- Purpose: backs a 6 mm steel base plate from below, where a simulator's leg joint is bolted on top.
- Datum: the joint's vertical axis; "out" is away from the machine's middle.
- Four M8 screws come up from below, 35 mm in and out and 15 mm to each side of the axis. They pass through to a tapped flange above the plate.
- A 40 mm high beam under the same plate has its near face 48 mm inward. The pad may be fixed to it.
- The plate's edge starts to bend down 48 mm outward.
- Load: 8,140 N, push or pull, at worst nearly upright; up to 2,300 N in an ordinary day's rides.
- Indoors, under the machine.
- Quantity: 480 a year.

The joint hangs 48 mm outside its beam, so I treat the pad as a cantilever and ignore the help from the plate's folded edge. The moment at the beam is 8,140 N × 48 mm = 391 N m.

At 80 mm wide, a 12 mm plate has a section modulus of 1,920 mm³ and sees 203 MPa, under the 235 MPa yield of S235. A 10 mm plate would see 293, and the 6 mm base plate alone over 800.

The pad is 96 mm long. It butts against the beam, where it is welded, and ends where the plate's bend begins, so it lies flat over its whole length.

It is a laser-cut blank with 6 mm corner radii. The four 9 mm holes are drilled from a template, in line with those of the plate above.

The model, in CadQuery:

```python
"""Joint pad. Backs the plinth under a lower joint, whose four M8 go up through it"""

import cadquery as cq

CLEAR = {3: 3.4, 4: 4.5, 5: 5.5, 6: 6.6, 8: 9}
PAD_W, PAD_L, PLATE_T = 80, 96, 12
BOLT_X = 15
BOLT_Y = 35
SIDES = (-1, 1)
BOLTS = [(i * BOLT_X, j * BOLT_Y) for i in SIDES for j in SIDES]

result = (
    cq.Workplane("XY")
    .rect(PAD_W, PAD_L)
    .extrude(PLATE_T)
    .edges("|Z")
    .fillet(6)
    .faces(">Z")
    .workplane(origin=(0, 0, PLATE_T))
    .pushPoints(BOLTS)
    .hole(CLEAR[8])
)
```
